A drone's battery lies loose on its hatch and is changed after each flight. This part presses it down and stops it rattling. Datum: the middle of the pack's top face.
- The pack is 53 mm in x and 66 mm in y. A steel plate lies 2.3 mm above it; the part stays on that plate when the pack is taken out.
- With age the pack may swell upward by 1.4 mm, and it must not be crushed.
- A film temperature sensor, 25 x 3.7 x 0.5 mm, centred at (-9.6, -22), must be held against the pack. Two 0.6 mm wires leave it toward -x.
- The pack may reach 55 °C.
- 300 a year.

Only something soft can press on a new pack and still give way to a swollen one. I use self-adhesive foam, 3.2 mm thick, stuck to the steel plate. Over a new pack it is squeezed to 2.3 mm, and over a swollen one to 0.9 mm.

It covers the pack's whole 53 x 66 mm face, so the pressure is spread and no edge digs into a cell. The sensor is stuck under it and is pressed on the pack each time the hatch shuts. A notch 3 mm wide runs from the pad's edge to the sensor's end and gives its wires a way out.

The weak spot is above the sensor, where a swollen pack leaves the foam only 0.4 mm. The grade has to be very soft, and that is to be tested. The laser cuts the outline from sheet.

The part in FreeCAD (millimetres):

```python
"""Battery pad."""

import FreeCAD as App
import Part
from FreeCAD import Vector

CORE = 76.2
CORE_WALL = 3.2
PACK_W = 53
PACK_L = 66
PACK_PLAY = 0.3
SENSOR_AT = (-3, -22)
SENSOR_L = 25
SENSOR_WAY = 3
FOAM_T = 3.2
BOX_WALL = 1.2
BOX_PLAY = 0.3
CORE_INSIDE = CORE - 2 * CORE_WALL
BOX_SIDE = CORE_INSIDE - 2 * BOX_PLAY
PACK_X = (BOX_SIDE - PACK_W) / 2 - BOX_WALL - PACK_PLAY


def rounded_rectangle(width, length, radius, center=Vector(0, 0, 0)):
    x = width / 2 - radius
    y = length / 2 - radius
    corners = [(x, y, 0), (-x, y, 90), (-x, -y, 180), (x, -y, 270)]
    arcs = [
        Part.makeCircle(radius, center + Vector(cx, cy, 0), Vector(0, 0, 1), start, start + 90)
        for cx, cy, start in corners
    ]
    edges = []
    for arc, following in zip(arcs, arcs[1:] + arcs[:1]):
        edges.append(arc)
        edges.append(Part.makeLine(arc.Vertexes[-1].Point, following.Vertexes[0].Point))
    return Part.Face(Part.Wire(edges))


def pack_outline(margin=0):
    return rounded_rectangle(PACK_W + 2 * margin, PACK_L + 2 * margin, 1.5)


def battery_pad_blank():
    """Notched for the leads of the thermistor, which it presses on the pack"""
    notch_end = SENSOR_AT[0] - SENSOR_L / 2 - PACK_X
    notch = rounded_rectangle(PACK_W, SENSOR_WAY, 1, Vector(notch_end - PACK_W / 2, SENSOR_AT[1], 0))
    return pack_outline().cut(notch).Faces[0]


pad = battery_pad_blank().extrude(Vector(0, 0, FOAM_T))

result = pad
Part.show(result)
```
